Three push keys in a row, 17 mm apart, work a toy's controller: power, mode and start. Heights are from the top of the circuit board.
- Under each key is a tactile switch. Its body is 6 mm square and 2.6 mm high. Its stem is 2.4 mm square, ends at 7.3 mm and travels 0.25 mm.
- Above lies a cover, from 6.6 to 8.4 mm high, with a window of 12 x 10 mm for each key, corners of 3 mm radius.
- A child's finger must find and press the key without looking.
- The key must not come out through the window, even when picked at.
- Tolerances in the stack must never hold the switch down.
- 60,000 a year.

With only 0.25 mm of travel, the danger is a key that the cover keeps pressed. So the key hangs on the switch's stem and touches nothing else.

It is a hollow ABS cap, 11 x 9 mm, with 0.5 mm of clearance all round in the window. Its top stands 1.2 mm above the cover, with rounded edges, so a finger finds it.

Inside, a 5 mm square boss has a socket 1.8 mm deep. Its draft takes it from 0.02 mm under the stem's size at the mouth to 0.055 mm under at the end, a press fit that tightens as the key goes on. A flange of 14 x 12 mm, wider than the window, makes the key captive. It stops 0.5 mm below the cover, so stacked tolerances can't push the key down, and it leaves 3 mm to the next key.

Walls are 1.2 mm and the flange 1 mm. Everything opens downward, so a straight-pull mould forms it, gated on the flange, where no finger meets the mark.

CAD program (FreeCAD, mm):

```python
"""Key. Its flange makes it captive, and stays clear of the cover so that no tolerance holds the switch down."""

import math

import FreeCAD as App
import Part
from FreeCAD import Vector

DRAFT = 0.55
BOX_H = 30
BOX_WALL = 1.8
BOARD_T = 1.6
BOARD_Z = 20
BOARD_TOP = BOARD_Z + BOARD_T
KEY_W = 11
KEY_L = 9
KEY_PLAY = 0.5
SQUARE_STEM = 2.4
KEY_STEM_TOP = 7.3
BUTTON_WALL = 1.2


def rectangle(w, l, z, r=0):
    """The outline of a centred rectangle at z, with corners of radius r."""
    x, y = w / 2 - r, l / 2 - r
    corners = [Vector(x, -y, z), Vector(x, y, z), Vector(-x, y, z), Vector(-x, -y, z)]
    if not r:
        return Part.makePolygon(corners + corners[:1])
    arcs = [Part.makeCircle(r, c, Vector(0, 0, 1), 90 * i - 90, 90 * i) for i, c in enumerate(corners)]
    edges = []
    for i, arc in enumerate(arcs):
        edges += [Part.makeLine(arcs[i - 1].Vertexes[-1].Point, arc.Vertexes[0].Point), arc]
    return Part.Wire(edges)


def pad(w, l, z0, z1, r=0, angle=DRAFT):
    """A drafted box, w by l at z0, which narrows toward z1."""
    d = abs(z1 - z0) * math.tan(math.radians(angle))
    end = rectangle(w - 2 * d, l - 2 * d, z1, r - d if r else 0)
    return Part.makeLoft([rectangle(w, l, z0, r), end], True, True)


def cap(w, l, z0, z1, r, wall):
    """The hollow cap of a key or button."""
    part = pad(w, l, z0, z1, r, angle=1)
    part = part.makeFillet(0.5, [e for e in part.Edges if e.CenterOfMass.z > z1 - 0.01])
    return part.cut(pad(w - 2 * BUTTON_WALL, l - 2 * BUTTON_WALL, z0, z1 - wall, max(r - BUTTON_WALL, 0.3), angle=1))


top, low, seat = BOX_H + 1.2 - BOARD_TOP, BOX_H - BOX_WALL - BOARD_TOP - KEY_PLAY - 1, KEY_STEM_TOP - 1.8
part = cap(KEY_W, KEY_L, low, top, 2.5, BUTTON_WALL)
part = part.fuse(pad(5, 5, top - BUTTON_WALL, seat, 1.5)).removeSplitter()
part = part.cut(pad(SQUARE_STEM - 0.02, SQUARE_STEM - 0.02, seat, KEY_STEM_TOP))
flange = Part.Face(rectangle(KEY_W + 3, KEY_L + 3, low, 3)).extrude(Vector(0, 0, 1))
flange = flange.cut(Part.Face(rectangle(KEY_W - 1, KEY_L - 1, low, 2)).extrude(Vector(0, 0, 1)))

result = part.fuse(flange).removeSplitter()
Part.show(result)
```
